Once a month the user of a benchtop chiller pulls off its front grille by hand, with under 80 N, to wash a 204 x 340 x 12 mm foam filter behind it; 490 m³/h of dusty air pass through, and no 12 mm finger may. Positions are (x, height) in mm from the middle of its front face at the bench: four ball studs, each let go by its spring catch at about 13 N, are fixed at (±111.5; 58.5 and 359.5), two filter rails there and at (±111.5, 209), and the filter is centred at height 209. It closes the front between side panels with faces at x ±120.5 and starting 28 behind, under a bezel whose edge is at height 388.5 and whose lip lies 24.9 behind, and comes to rest on a frame 26.1 behind, whose side edges are at x ±118.8 and whose bottom edge is at height 23.8; the yearly need is 1,500.

The holes are 6.35 mm square, which stops a finger. There are 23 x 36 of them, together 0.033 m², so the air enters at 490 / 3,600 / 0.033 = 4.1 m/s. The webs between them are 2.45 mm, twice the sheet's thickness, wide enough for a cluster punch.

Four catches need about 4 x 13 = 52 N in all. A scallop 10 mm deep at the top of each side lets the fingers reach behind the edge, close to the upper catches. These can let go first, with about half the force.

The grille is a shallow tray folded from 1.21 mm DC01 and powder coated, as it is handled and gets wet. Its bottom edge stops on the frame, and a tongue 100 mm wide at the top stops on the bezel's lip. The catches can then pull without drawing it in too far. The sides are 27.4 mm deep and end 0.6 mm short of the side panels.

CAD program (CadQuery, mm):

```python
"""Grille."""

import cadquery as cq
import math

X, Y, Z = cq.Vector(1, 0, 0), cq.Vector(0, 1, 0), cq.Vector(0, 0, 1)
SIDES = (-1, 1)
T, PLATE = 1.21, 1.9  # 18 and 14 gauge steel; each bends with an inside radius of its thickness
HALF = 120.5
FOOT_H = 25
FRONT = 28  # where the side panels start; the back of the front frame
BEZEL_Z = 388.5
SEAM = 0.6
BOTTOM = FOOT_H - T
FRAME_Y = FRONT - PLATE
MESH, MESH_PITCH, MESH_COUNT, MESH_Z = 6.35, 8.8, (23, 36), 209
STUD_X, STUD_PITCH = 111.5, 150.5
SCALLOP, SCALLOP_R = 10, 90

GRILLE_STUDS = [(s * STUD_X, k * STUD_PITCH) for k in (-1, 1, 0) for s in SIDES]  # from the middle of the mesh


def flange(corner, inward, way, width, height, t=T, ears=0):
    """A square bend and its leg. corner: the middle of the sharp outside edge; ears widen the leg past the bend."""
    section = cq.Plane(origin=corner, xDir=inward, normal=inward.cross(way))
    outer = 2 * t - 2 * t * math.sqrt(0.5)
    inner = 2 * t - t * math.sqrt(0.5)
    return (
        cq.Workplane(section)
        .moveTo(2 * t, 0)
        .threePointArc((outer, outer), (0, 2 * t))
        .lineTo(t, 2 * t)
        .threePointArc((inner, inner), (2 * t, t))
        .close()
        .extrude(width / 2, both=True)
        .moveTo(t / 2, height / 2 + t)
        .rect(t, height - 2 * t)
        .extrude(width / 2 + ears, both=True)
    )


top, depth, half = BEZEL_Z - T, FRONT - SEAM, HALF - 2 * T
z0, z1 = BOTTOM + 2 * T, top - 2 * T
middle = (z0 + z1) / 2

# the sheet with its mesh and stud holes
grille = (
    cq.Workplane("XZ", origin=(0, 0, middle))
    .rect(2 * half, z1 - z0)
    .center(0, MESH_Z - middle)
    .rarray(MESH_PITCH, MESH_PITCH, *MESH_COUNT)
    .rect(MESH, MESH)
    .pushPoints(GRILLE_STUDS)
    .circle(4 / 2)
    .extrude(-T)
)

for s in SIDES:
    grille = grille.union(flange((s * HALF, 0, middle), X * -s, Y, z1 - z0, depth, ears=2 * T))

# finger scallops
scallops = (
    cq.Workplane("YZ", origin=(0, depth - SCALLOP + SCALLOP_R, top))
    .circle(SCALLOP_R)
    .extrude(HALF + 1, both=True)
)
grille = grille.cut(scallops)

grille = grille.union(flange((0, 0, BOTTOM), Z, Y, 2 * half, FRAME_Y, ears=0.9))  # stops on the frame
grille = grille.union(flange((0, 0, top), Z * -1, Y, 2 * half, depth - SCALLOP, ears=0.9))

# a tongue stops on the bezel's lip
tongue = cq.Workplane("XY", origin=(0, depth - SCALLOP, top - T)).box(
    100, FRAME_Y - T - (depth - SCALLOP), T, centered=(True, False, False)
)
grille = grille.union(tongue)

result = grille
```
